This is the fixed half of the joint where a drone's left arms fold. Zero is the centre of the butting face, x outward along the arm, y toward the hinge pin.

At x −44 it meets a flat block, 80 mm wide, with four M6 threads on a 60 mm circle and a 38 mm cable hole. The threads start at 45° to y, and the pattern is then turned −10.7° about x. The arm's socket butts on an 80 mm round, whose face passes through zero and lies parallel to the hinge pin, so 9.1° from square to the arm. Its two lugs, of 12 mm radius and 44.2 mm apart, each carry a bush flange 1 mm thick on the inside. They swing 126° about a 10 mm pin at y 45 that leans 9.1° along x, its +z end outward.

A clamping lever and hook, 18.4 mm wide together, pull on a 6 mm cross pin at x −12, y −45. A 4 mm switch watches the hook's tip at x −26, y −38. A 24 mm conduit passes through, held by a rubber ring of 42 × 3 mm that must be squeezed at the block.

Full thrust brings 440 N m of bending; pin and hook pull 5.5 kN each. Two per machine, 400 a year, outdoors.

The butting face leans with the pin and must lie closely parallel to it, so the fork is milled from solid 6061-T6 and its pin holes are reamed.

A knuckle 42 mm wide stands between the socket's lugs, with 0.1 mm to each bush flange. The 5.5 kN pull on a 10 mm pin over that width is only 13 MPa on average. On the other side a rib carries the cross pin, with an 18.8 mm slot for lever and hook; its hole is 5.98 mm, so the pin presses in.

At the block the moment is 590 N × 0.789 m = 466 N m. The two lower screws take most of it, about 3.5 kN each, well within stainless M6. Their heads sink into the fork, clear of the butting face.

The cable way is 43 mm wide and flares at the mouth, so the conduit isn't cut as the arm folds. A seat 2.6 mm deep in the back squeezes the 3 mm ring. Two curved pockets between the screws save weight.

The part in build123d (millimetres):

```python
"""Hinge fork left."""

import functools
import math
from collections import namedtuple
from build123d import *

def sin(degrees):
    return math.sin(math.radians(degrees))


def cos(degrees):
    return math.cos(math.radians(degrees))


def tan(degrees):
    return math.tan(math.radians(degrees))


ARM_ANGLE = 49  # arm against the long axis
FORK_SCREW_R = 30
CABLE_BORE, HINGE_BORE, CABLE_MOUTH, KEEPER_LAND = 38, 43, 47, 7
KEEPER_D = 42
KEEPER_SEAT = 2.6
PIN_TILT = 14  # all four pins lean to the nose: the front arms fold back and up, the rear arms forward and down
PIN_LEAN = math.degrees(math.asin(sin(PIN_TILT) * cos(ARM_ANGLE)))  # of the pin along its arm
PIN_ROLL = math.degrees(math.asin(sin(PIN_TILT) * sin(ARM_ANGLE) / cos(PIN_LEAN)))  # and about it
HINGE_D = 80
FORK_L = 44
PIN_D = 10
PIN_Y = 45
LUG_R = 12
KNUCKLE_HALF = 21
LUG_CLEAR = PIN_Y - LUG_R - 0.5
FORK_POCKET_R, FORK_POCKET_W, FORK_POCKET_ARC, FORK_POCKET_DEEP = 30.8, 12.6, 35, 32  # in its back, between the screws, for lightness
RELIEF_R = 6.5  # where a lug meets the butting face
PAD_Y, PAD_HALF, PAD_ROOT = -53, 16, -36  # rib for the latch
LATCH_T, LATCH_Y, LATCH_FLOOR, LATCH_PIVOT, LATCH_CATCH, CATCH_D = 10, -45, -33, 13, -12, 6
JAW_LEAN = 7
JAW_REACH = 7
LEVER_T = 4
LEVER_PAST = 7
CAM_THROW = 3
ROLLER_D = 18
SENSOR_D = 4
X = Vector(1, 0, 0)
Y = Vector(0, 1, 0)
SIDES = (-1, 1)
LEAD_IN = 0.3  # chamfer at the mouth of a reamed hole
PITCH = {3: 0.5, 4: 0.7, 5: 0.8, 6: 1, 8: 1.25, 12: 1.75}
Bore = namedtuple("Bore", "at way d depth kind")  # kind: drill (through), blind, flat, ream, tap (blind), tap through
SUB = Mode.SUBTRACT


def bore(at, way, d, depth, kind="drill"):
    return Bore(Vector(at), Vector(way).normalized(), d, depth, kind)


def rod(at, way, d, length, mode=Mode.ADD, end_d=None):
    """A cylinder or cone from a point along a direction."""
    with Locations(Plane(at, z_dir=way)):
        up = (Align.CENTER, Align.CENTER, Align.MIN)
        Cylinder(d / 2, length, align=up, mode=mode) if end_d is None else Cone(d / 2, end_d / 2, length, align=up, mode=mode)


def core_depth(hole):
    """A blind thread is drilled three pitches deeper than it is tapped."""
    return hole.depth + 3 * PITCH[hole.d]


def drill(holes):
    for h in holes:
        rod(h.at, h.way, h.d, h.depth, SUB)
        if h.kind == "ream":
            rod(h.at, h.way, h.d + 2 * LEAD_IN, LEAD_IN, SUB, h.d)
        if h.kind == "blind":
            rod(h.at + h.way * h.depth, h.way, h.d, h.d / 2 / tan(59), SUB, 0)
        if h.kind == "tap":
            core = h.d - PITCH[h.d]
            rod(h.at, h.way, core, core_depth(h), SUB)
            rod(h.at + h.way * core_depth(h), h.way, core, core / 2 / tan(70), SUB, 0)


def figure(points):
    """A polygon; a third number rounds that corner."""
    with BuildSketch() as sketch:
        flat = [p[:2] for p in points]
        turning = sum(a[0] * b[1] - b[0] * a[1] for a, b in zip(flat, flat[1:] + flat[:1]))
        Polygon(*(flat if turning > 0 else flat[::-1]), align=None)
        for p in points:
            if len(p) > 2:
                fillet(sketch.vertices().sort_by_distance((p[0], p[1], 0))[0], p[2])
    return sketch.sketch


def oblong(x0, x1, y0, y1, r=0):
    return figure([(x, y, r) if r else (x, y) for x, y in ((x0, y0), (x1, y0), (x1, y1), (x0, y1))])


def prism(sketch, plane, start, end, mode=Mode.ADD):
    extrude(plane.offset(start) * sketch, amount=end - start, dir=plane.z_dir, mode=mode)


def teardrop(d, *tips):
    """A circle drawn out along tangents to flat tips; each tip is its two corners, counter-clockwise."""
    with BuildSketch() as sketch:
        Circle(d / 2)
        for corners in tips:
            touch = [math.degrees(math.atan2(p[1], p[0]) + s * math.acos(d / 2 / math.hypot(*p[:2]))) for p, s in zip(corners, SIDES)]
            first, last = [(d / 2 * cos(a), d / 2 * sin(a)) for a in touch]
            add(figure([(0, 0), first, *corners, last]))
    return sketch.sketch


def point_of(place, point=(0, 0, 0)):
    return (place * Pos(point)).position


FORK_PATTERN = [45, 135, 225, 315]
PIN_FRAME = Rot(0, PIN_LEAN, 0)
PIN_PLANE, PIN_SIDE = Plane(PIN_FRAME), Plane(PIN_FRAME * Plane.YZ.location)
PIN_WAY = PIN_PLANE.z_dir
LATCH_TIP = ((PAD_Y, 21), (PAD_Y, -21))


def on_pin(x, y, z):
    return point_of(PIN_FRAME, (x, y, z))


def butt_cut(s):
    """What is taken away in front of the fork (s = 1) or the socket (s = -1), seen along the pin."""
    with BuildSketch() as sketch:
        add(oblong(min(0, s * 60), max(0, s * 60), -70, 70))
        with Locations((0, PIN_Y - LUG_R - RELIEF_R)):
            Circle(RELIEF_R)
        with Locations((0, PIN_Y)):
            Circle(LUG_R, mode=SUB)
    return sketch.sketch


def fork_outline():
    return teardrop(HINGE_D, ((PIN_Y + LUG_R, -29), (PIN_Y + LUG_R, 29)), LATCH_TIP)


def latch_rib(slot_half):
    for s in SIDES:
        prism(oblong(-70, PAD_ROOT, *sorted((s * PAD_HALF, s * 60))), PIN_SIDE, -70, 70, SUB)
    prism(oblong(-70, LATCH_FLOOR, -slot_half, slot_half), PIN_SIDE, -70, 70, SUB)


def bell_mouth(s):
    rod((0, 0, 0), PIN_PLANE.x_dir * s, CABLE_MOUTH, 5, SUB, CABLE_MOUTH - 10)


LATCH_HALF = LATCH_T / 2 + 0.2
LEVER_HALF = LATCH_HALF + LEVER_T
CATCH_X = LATCH_CATCH - LATCH_PIVOT
CAM_AT = Vector(-cos(LEVER_PAST - JAW_LEAN), -sin(LEVER_PAST - JAW_LEAN), 0) * CAM_THROW
JAW_TOUCH = X * CATCH_X + CAM_AT + Vector(-cos(JAW_LEAN), sin(JAW_LEAN), 0) * ROLLER_D / 2


def jaw_x(y):
    return JAW_TOUCH.X + (y - JAW_TOUCH.Y) * tan(JAW_LEAN)


JAW_TIP = jaw_x(JAW_REACH) - 4
SENSOR_X = LATCH_PIVOT + JAW_TIP + 1
SENSOR_HOLE = bore(on_pin(SENSOR_X, LATCH_FLOOR, 0), Y, SENSOR_D + 0.1, -LATCH_FLOOR - HINGE_BORE / 2 + 1)
FORK_SEAT = -FORK_L + 10
FORK_POINTS = [(FORK_SCREW_R * cos(a - PIN_ROLL), FORK_SCREW_R * sin(a - PIN_ROLL)) for a in FORK_PATTERN]
FORK_HOLES = [*[h for p in FORK_POINTS for h in (bore((2 * LUG_R, *p), -X, 11, 2 * LUG_R - FORK_SEAT, "flat"), bore((FORK_SEAT, *p), -X, 6.6, FORK_L + FORK_SEAT))],
              bore(on_pin(0, PIN_Y, KNUCKLE_HALF), -PIN_WAY, PIN_D, 2 * KNUCKLE_HALF, "ream"), bore(on_pin(LATCH_CATCH, LATCH_Y, PAD_HALF), -PIN_WAY, CATCH_D - 0.02, 2 * PAD_HALF, "ream")]


def fork_pockets():
    with BuildSketch() as sketch:
        for s in SIDES:
            with BuildLine(mode=Mode.PRIVATE):
                arc = CenterArc((0, 0), FORK_POCKET_R, 90 * s - PIN_ROLL - FORK_POCKET_ARC / 2, FORK_POCKET_ARC)
            SlotArc(arc, FORK_POCKET_W)
    return sketch.sketch


@functools.cache
def make_hinge_fork_left():
    with BuildPart() as fork:
        prism(fork_outline(), Plane.YZ, -FORK_L, 2 * LUG_R)
        rod((-FORK_L, 0, 0), X, CABLE_BORE, KEEPER_LAND, SUB)
        rod((KEEPER_LAND - FORK_L, 0, 0), X, HINGE_BORE, 100, SUB)
        prism(fork_pockets(), Plane.YZ, -FORK_L, FORK_POCKET_DEEP - FORK_L, SUB)
        prism(butt_cut(1), PIN_PLANE, -70, 70, SUB)
        for s in SIDES:  # room for the socket's lugs
            prism(oblong(LUG_CLEAR, 70, *sorted((s * KNUCKLE_HALF, s * 60))), PIN_SIDE, -70, 70, SUB)
        latch_rib(LEVER_HALF + 0.2)
        bell_mouth(-1)
        rod((-FORK_L, 0, 0), X, KEEPER_D + 1, KEEPER_SEAT, SUB)
        drill([*FORK_HOLES, SENSOR_HOLE])
    return fork.part


result = make_hinge_fork_left()
```
